Three times along a dumper's frame, two bulkheads form a bay that holds the wheel arms' pivots. Design the floor of that bay.

The bulkheads are 270 mm apart, and the frame's side plates 898 mm apart, inner face to inner face. From the bay's middle, two upright webs stand on the floor, each from 150 to 165 mm out. They run from bulkhead to bulkhead, so they split the bay into three closed cells. Wet mud and wash water get in from above.

In the middle bay the floor also takes the thrust of two tipping rams. Each pushes forward in the floor's plane with 124 kN, through the rear bulkhead, about 245 mm from the middle. Use the same part for all three bays: 120 a year.

The ram thrust sets the thickness. Together the rams push with 248 kN in the plane of the floor, and half goes to each side plate. Where a 60 mm drain hole leaves 210 × 10 mm, that is 124,000 / 2,100 = 59 MPa of shear on average, comfortable for S355. The floors without rams get the same 10 mm plate, so there is one blank to cut.

The outline is a plain rectangle of 898 × 270 mm that fills the bay. It can then be welded to both bulkheads and both sides, which is how the thrust gets out.

Water would stand in each of the three cells, so each has its own 60 mm hole: one in the middle and one 291 mm to either side. That is large enough for mud to pass too. Everything is laser-cut in one go, with no folds and no machining.

The model, in FreeCAD:

```python
"""Bay floor."""

import FreeCAD as App
import Part
from FreeCAD import Vector

FRAME_X = 464
FRAME_T = 15
FRAME_IN = FRAME_X - FRAME_T
BAY = 270
BAY_FLOOR_T = 10
HOUSING_X = 106
HOUSING_L = 370
GREASE_X = HOUSING_X + HOUSING_L / 2

floor = Part.makeBox(2 * FRAME_IN, BAY, BAY_FLOOR_T, Vector(-FRAME_IN, -BAY / 2, 0))
holes = [Part.makeCylinder(60 / 2, BAY_FLOOR_T, Vector(x, 0, 0)) for x in (0, GREASE_X, -GREASE_X)]

result = floor.cut(holes)
Part.show(result)
```
